Front cover of the operator's column on a machine cabin, 20 a year. Measure from the column's left edge and from the deck, in mm.

- Column: 598.5 wide, 1,680 high. Steel posts, 40 wide, stand behind both edges.
- The top edge is bevelled 40 x 40, like the neighbouring covers. The roof sheet starts 100 behind the front.
- Centred at 300 across: a monitor opening 472 x 272 at height 888; a touch panel opening 258 x 202 at 580; a keyboard recess 432 x 178 at 256.
- At height 370: eight controls, 70 apart, from 55 to 545. The first needs a 16.2 hole, the others 22.3.
- Scattered laser light inside must not pass through the cover or its joints.
- Operators press the controls by hand.

One sheet covers the whole column, so there is no joint between the devices for light to pass. It is 1.5 mm DC01, laser cut flat with all its openings and then folded twice.

The two 45° bends form the bevel, and a 60 mm flange runs back to meet the roof sheet. They also stiffen the top edge. The bends are far above the monitor opening, so folding does not distort it.

The sheet is welded to the posts behind both edges. That supports it close to the openings, which leave about 62 mm of metal beside the monitor. The narrowest strip is 14 mm, between the button holes and the keyboard recess; the recess's own box is welded on behind and backs it up.

Rectangular openings have 1 mm corners. The joints with the roof sheet and with the neighbouring cover only butt, so both are welded along their full length to keep the light in. Laser-cut edges, drawn square, are broken 0.3 mm before coating, as hands reach into the keyboard recess. Powder coating follows welding.

The part in build123d (millimetres):

```python
"""Console skin. x is measured from the cabin's middle and z from the floor: the column's left edge is at x = 600, the deck at z = 680."""

from build123d import *

def grid(xs, ys):
    return [(x, y) for x in xs for y in ys]


CELL_W = 2400
DECK_Z = 680
SKIN = 1.5
ROOF_Z, CHAMFER, CORNICE = 2360, 40, 100
OPENING_W = 1200
COLUMN_X = (OPENING_W / 2, CELL_W / 2 - SKIN)
CONSOLE_X = 900
MONITOR = (472, 272)
MONITOR_Z = 1568
PANEL_PC_CUT = (258, 202)
PANEL_PC_Z = 1260
BUTTON_Z, BUTTON_X = 1050, [CONSOLE_X + 70 * (k - 3.5) for k in range(8)]
BUTTON_HOLE, SMALL_HOLE = 22.3, 16.2  # IEC 60947-5-1
NICHE = (432, 178)
NICHE_Z = 847
CUT = Mode.SUBTRACT


def prism(plane, corners, extent, mode=Mode.ADD, rounded=()):
    with BuildSketch(plane.offset(min(extent))) as outline:
        Polygon(*corners, align=None)
        for corner, radius in rounded:
            fillet(outline.vertices().sort_by_distance((*corner, 0))[0], radius)
    extrude(outline.sketch, max(extent) - min(extent), dir=plane.z_dir, mode=mode)


def folded(plane, path, thickness, extent):
    """Sheet that lies to the left of `path`, bent at each corner with one thickness as its inside radius."""
    ways = [(Vector(*b) - Vector(*a)).normalized() for a, b in zip(path, path[1:])]
    other, rounded = [], []
    for point, before, after in zip(path, ways[:1] + ways, ways + ways[-1:]):
        mitre = (before + after) * (thickness / (1 + before.dot(after)))
        other.append((point[0] - mitre.Y, point[1] + mitre.X))
        turn = before.cross(after).Z
        if abs(turn) > 1e-6:
            outside, inside = (point, other[-1]) if turn > 0 else (other[-1], point)
            rounded += [(outside, 2 * thickness), (inside, thickness)]
    prism(plane, [*path, *other[::-1]], extent, rounded=rounded)


def fascia(bottom, extent):
    folded(Plane.YZ, [(CORNICE, ROOF_Z), (CHAMFER, ROOF_Z), (0, ROOF_Z - CHAMFER), (0, bottom)], SKIN, extent)


with BuildPart() as skin:
    fascia(DECK_Z, COLUMN_X)
    with BuildSketch(Plane.XZ):
        for size, z in ((MONITOR, MONITOR_Z), (PANEL_PC_CUT, PANEL_PC_Z), (NICHE, NICHE_Z + NICHE[1] / 2)):
            with Locations((CONSOLE_X, z)):
                RectangleRounded(*size, 1)
        with Locations((BUTTON_X[0], BUTTON_Z)):
            Circle(SMALL_HOLE / 2)
        with Locations(*grid(BUTTON_X[1:], [BUTTON_Z])):
            Circle(BUTTON_HOLE / 2)
    extrude(amount=-SKIN, mode=CUT)

result = skin.part
```
